An aircraft's folding engine arm ends in a joint of three 6061 aluminium members, all 65 mm wide with flush sides, and a gusset on each side must tie them together. Taking the engine's upright swivel axis and the boom's top face as datum, the solid swivel block is 65 mm square and reaches 145 mm down, the boom is 80 mm high and starts 32.5 mm inboard of the axis, and the strut, 65 mm square, meets the boom's underside with its centre line 170 mm inboard and runs down and inboard at 39.4 degrees from upright. In the hover the strut pulls with 4.7 kN and the engine puts 0.73 kN m on the block in the arm's plane, with steady vibration; four arms a year need eight gussets.

A flat plate does this, because all three members are flush. I cut it by laser from 3.04 mm 6061-T6, the alloy of the tubes, and one shape serves both sides. At the block's inner face two plates, 129 mm high, have a section modulus of 17,000 mm³, so the engine's moment alone makes 43 MPa without counting the boom.

The outline stays about 8 mm inside the outer edges of boom, strut and block, which leaves a ledge for a fillet weld. It runs 330 mm inboard along the boom and well down the strut, so the weld doesn't end at the joint itself. Corners are rounded to 5 mm so that the weld can run on round them. Four 6.1 mm rivet holes, two over the boom and two over the strut, lie on the tubes' centre lines and are drilled through plate and tube together.

CAD program (FreeCAD, mm):

```python
"""Corner tip gusset, flat on z = 0.

x runs outward from the arm's fold axis, and the swivel axis is at x = 1240.
y is the height above the ground, which the strut's functions call z, and the boom's top face is at y = 2100."""

import math
import FreeCAD as App
import Part
from FreeCAD import Vector

SHEET = 3.04
LUG_T = 9.53
STUB_H = 75
BOOM_H = 80
STRUT_W = 65
BELLY = 680
ROOF = 2180
RIVET_HOLE = 6.1
CORNER_LENGTH = 1240
HINGE_GAP = 5
BOOM_Z, FOOT_Z = ROOF - STUB_H - HINGE_GAP - BOOM_H / 2, BELLY + STUB_H + HINGE_GAP + BOOM_H / 2
BOOM_TOP, BOOM_UNDER, FOOT_TOP = BOOM_Z + BOOM_H / 2, BOOM_Z - BOOM_H / 2, FOOT_Z + BOOM_H / 2
PIN_GRIP = STUB_H + BOOM_H + 2 * HINGE_GAP + LUG_T
SWIVEL_H = PIN_GRIP - 2 * (HINGE_GAP + LUG_T)
STRUT_FOOT = 100
STRUT_HEAD = 170
TIP_RIVETS = (-270, -160)
END_RIVETS = (60, 120)


def sin(degrees):
    return math.sin(math.radians(degrees))


def cos(degrees):
    return math.cos(math.radians(degrees))


def drilled(shape, points, d, z0, z1):
    """Holes along z at these points."""
    return shape.cut([Part.makeCylinder(d / 2, z1 - z0, Vector(x, y, z0)) for x, y in points])


def strut_rise(length):
    """The strut's length and its angle from upright."""
    run, rise = length - STRUT_HEAD - STRUT_FOOT, BOOM_UNDER - FOOT_TOP
    return math.hypot(run, rise), math.degrees(math.atan2(run, rise))


def on_strut(length, z, off=0):
    """The point at height z that lies off the strut's centre line, outward if positive."""
    lean = strut_rise(length)[1]
    return STRUT_FOOT + (z - FOOT_TOP) * sin(lean) / cos(lean) + off / cos(lean), z


def up_strut(length, along, off=0):
    """The point so far along the strut from its foot, and off its centre line."""
    lean = strut_rise(length)[1]
    return STRUT_FOOT + along * sin(lean) + off * cos(lean), FOOT_TOP + along * cos(lean) - off * sin(lean)


def head_rivets(length):
    return [strut_rise(length)[0] - along for along in END_RIVETS]


length = CORNER_LENGTH

low, inset = BOOM_TOP - SWIVEL_H + 8, STRUT_W / 2 - 8
corners = [(length + 24, BOOM_TOP - 8), (length - 330, BOOM_TOP - 8), (length - 330, BOOM_UNDER + 8),
           on_strut(length, 1880, -inset), on_strut(length, 1850, inset), (length - 45, low), (length + 24, low)]
points = [Vector(x, y, 0) for x, y in corners]
gusset = Part.Face(Part.makePolygon(points + points[:1])).extrude(Vector(0, 0, SHEET))

# All the outline's corners are rounded
upright = [e for e in gusset.Edges if abs(e.Vertexes[0].Z - e.Vertexes[-1].Z) > SHEET / 2]
gusset = gusset.makeFillet(5, upright)

gusset = drilled(gusset, [(length + u, BOOM_Z) for u in TIP_RIVETS] + [up_strut(length, along) for along in head_rivets(length)],
                 RIVET_HOLE, 0, SHEET)

result = gusset
Part.show(result)
```
